We need the axle that takes torque from a mitre gear to a side wheel of a stair-climbing robot. Twenty a year.

Positions run outward from the inner bearing's inner face:
- inner bearing, bore 6, 0 to 5; its inner ring is 8.9 mm across
- shim, 23.9 to 24.4
- gear, bore 6 with a 2 mm keyway, 24.4 to 37, then a shim to 37.5
- outer bearing, bore 6, 37.5 to 42.5, then a ring to 44.5
- wheel hub, bore 6 with a 2 mm keyway, 44.5 to 60.5
- wheel web with a 4.1 mm hole, 60.5 to 63.5, then an M4 washer and locking nut, 5.8 together

The inner bearing goes on from the inner end, all else from the outer end, and the whole row must be held endwise.

Peak torque is 1.5 N m, with about 180 N at the gear's teeth. The wheel carries up to 55 N at 53.5. The outer end meets damp and grit.

A collar in the middle lets both ends clamp against it. The wheel's nut pulls hub, outer bearing and gear onto its outer side, and an M3 screw with a washer pulls the inner bearing onto its inner side. The collar is 8.5 mm across, so it touches only the bearing's 8.9 mm inner ring.

The axle starts 0.3 mm inside the bearing's face, and the 6 mm journal ends 0.3 mm short of the wheel's web. Screw and nut therefore clamp the row and not the axle.

The weakest section is the gear's key seat. With every load at its peak, bending of about 2.1 N m and torque of 1.5 N m give some 140 MPa. Stainless 303 yields near 240 MPa, resists the damp and turns well.

The journals are 5.99 mm, to enter the bearings by hand. Two key seats, 8 mm long and 1.2 mm deep, are milled in one line. The M4 stud is 10.3 mm long.

The model, in OpenSCAD:

```openscad
// Wheel axle. Keyed to gear and hub. The wheel's nut clamps these and the outer bearing to its collar, a screw the inner bearing.
//
// z runs outward from the axle's inner end, which lies 0.3 outward of the inner bearing's inner face, the brief's datum.
// The constants in Y count from the robot's middle, where that face lies at 158.5.

$fn = 96;
eps = 0.01;

WHEEL_Y = 212;
PITCH = 0.5;  // M3
KEY = [2, 1.2];  // DIN 6885 for a 6 mm shaft: square, depth in the shaft
LEAD_IN = 0.4;
SLIDE = 0.01;  // comes off g6 journals, which go into their ball bearings by hand
WEB_FROM = 7;
WHEEL_STUD = 4;
CASE_Y = 157;
SIDE_MOTOR_Y = 175.5;
WHEEL_BEARING = [6, 15, 5];
LIP = 1.5;
MITRE_M = 1;
MITRE_Z = 20;
MITRE_FACE = 4.5;
MITRE_BACK = 20;
MITRE_TOE = 1 - MITRE_FACE / (MITRE_M * MITRE_Z / sqrt(2));
MITRE_FRONT = MITRE_TOE * (MITRE_M * MITRE_Z / 2 + 1.25 * MITRE_M / sqrt(2));
SHIM = [6.1, 8, 0.5];
WHEEL_AXLE_COLLAR = 8.5;
WHEEL_AXLE_END = 229;
WHEEL_AXLE_THREAD = 7;
WHEEL_KEY_L = 8;
HUB_RING = [6.1, 8, 2];
CLAMP_GAP = 0.3;  // a shaft ends so far short of what its screw or nut clamps
INNER_BEARING_Y = CASE_Y + LIP;
OUTER_BEARING_Y = SIDE_MOTOR_Y + MITRE_BACK + SHIM[2];
WHEEL_AXLE_START = INNER_BEARING_Y + CLAMP_GAP;
SIDE_HUB_Y = OUTER_BEARING_Y + WHEEL_BEARING[2] + HUB_RING[2];
SIDE_HUB_L = WHEEL_Y + WEB_FROM - SIDE_HUB_Y;

COLLAR_FROM = INNER_BEARING_Y + WHEEL_BEARING[2] - WHEEL_AXLE_START;
COLLAR_TO = SIDE_MOTOR_Y + MITRE_FRONT - SHIM[2] - WHEEL_AXLE_START;
STUD_FROM = WHEEL_Y + WEB_FROM - CLAMP_GAP - WHEEL_AXLE_START;
STUD_TO = WHEEL_AXLE_END - WHEEL_AXLE_START;
WHEEL_AXLE_KEYS = [
    SIDE_MOTOR_Y + (MITRE_FRONT + MITRE_BACK) / 2 - WHEEL_AXLE_START,
    SIDE_HUB_Y + SIDE_HUB_L / 2 - WHEEL_AXLE_START
];

// A blind threaded hole up from z = 0 that ends in the drill's point.
module tapped(size, depth) {
    drill_r = (size - PITCH) / 2;
    drill_depth = depth + 2 * PITCH;
    rotate_extrude()
        polygon([
            [0, -eps],
            [size / 2, -eps],
            [size / 2, depth],
            [drill_r, depth],
            [drill_r, drill_depth],
            [0, drill_depth + drill_r / tan(59)]
        ]);
}

// A key's seat in the +x side of a shaft along z.
module key_seat(d, z, length) {
    translate([d / 2 - KEY[1], 0, z])
        hull()
            for (side = [-1, 1])
                translate([0, 0, side * (length - KEY[0]) / 2])
                    rotate([0, 90, 0])
                        cylinder(d = KEY[0], h = KEY[0]);
}

// The turned piece, with a lead-in on each high step.
module turned() {
    journal = (WHEEL_BEARING[0] - SLIDE) / 2;
    collar = WHEEL_AXLE_COLLAR / 2;
    stud = WHEEL_STUD / 2;
    rotate_extrude()
        polygon([
            [0, 0],
            [journal - LEAD_IN, 0],
            [journal, LEAD_IN],
            [journal, COLLAR_FROM],
            [collar - LEAD_IN, COLLAR_FROM],
            [collar, COLLAR_FROM + LEAD_IN],
            [collar, COLLAR_TO - LEAD_IN],
            [collar - LEAD_IN, COLLAR_TO],
            [journal, COLLAR_TO],
            [journal, STUD_FROM - LEAD_IN],
            [journal - LEAD_IN, STUD_FROM],
            [stud, STUD_FROM],
            [stud, STUD_TO - LEAD_IN],
            [stud - LEAD_IN, STUD_TO],
            [0, STUD_TO]
        ]);
}

difference() {
    turned();
    tapped(3, WHEEL_AXLE_THREAD);
    for (z = WHEEL_AXLE_KEYS)
        key_seat(WHEEL_BEARING[0], z, WHEEL_KEY_L);
}
```
